A litter container is pushed by hand up four short steel ramps inclined at 12°, and slides on one runner at each. The runner is fixed to the container's upright side wall. From that wall as datum, the ramp's top face spans 3 to 19 mm outward, and a fixed plate stands at 19 mm. The ramp begins with a lead-in that drops 6 mm over 20 mm. Loaded, the container weighs 97 kg, and a bump can put 500 N on one runner. It slides 160 mm each time, wet and gritty, and must not need grease. With 200 machines a year, 800 runners are needed.

Acetal slides on coated steel without grease and doesn't swell in the wet, so a block cut from 12 mm sheet does the job with no tool to pay for. It overlaps the ramp by about 9 mm in width. The flat of the sole is some 36 mm long, so 500 N presses with about 1.5 MPa, low for acetal.

The block is 70 mm long and 26 mm high. Both ends of the sole rise 6 mm over 12 mm with a rounded start, so it rides onto the ramp's lead-in instead of butting against it, and it can be fitted either way round.

Two 6.6 mm holes sit 14 mm above the sole. An 18 mm washer there ends 5 mm above the ramp, which matters because the screw heads stand out over it. They keep 2 mm from the fixed plate.

CAD program (FreeCAD, mm):

```python
"""Hopper shoe."""

import math

import FreeCAD as App
import Part
from FreeCAD import Vector

CLEAR = {3: 3.4, 4: 4.5, 5: 5.5, 6: 6.6, 8: 9, 10: 11}
SHOE_SIZE, SHOE_T, SHOE_SCREWS = (70, 26), 12, [(-18, 14), (18, 14)]


def contour(*points):
    """A polygon; each corner, given as (u, v, r), is rounded."""
    corners = [Vector(u, v, 0) for u, v, r in points]
    arcs = []
    for i, (u, v, r) in enumerate(points):
        corner = corners[i]
        a = (corners[i - 1] - corner).normalize()
        b = (corners[(i + 1) % len(corners)] - corner).normalize()
        half_angle = a.getAngle(b) / 2
        setback = r / math.tan(half_angle)
        middle = (a + b).normalize() * (r / math.sin(half_angle) - r)
        arcs.append(Part.Arc(corner + a * setback, corner + middle, corner + b * setback).toShape())
    edges = []
    for i, arc in enumerate(arcs):
        start = arcs[i - 1].Vertexes[-1].Point
        edges += [Part.LineSegment(start, arc.Vertexes[0].Point).toShape(), arc]
    return Part.Face(Part.Wire(edges))


def symmetric(*points):
    return contour(*points, *((-p[0], *p[1:]) for p in reversed(points)))


def holes(points, d):
    return [Part.makeCylinder(d / 2, SHOE_T + 2, Vector(x, y, -1)) for x, y in points]


half, height = SHOE_SIZE[0] / 2, SHOE_SIZE[1]
profile = symmetric((half - 12, 0, 20), (half, 6, 3), (half, height, 3))
part = profile.extrude(Vector(0, 0, SHOE_T))
for hole in holes(SHOE_SCREWS, CLEAR[6]):
    part = part.cut(hole)

result = part
Part.show(result)
```
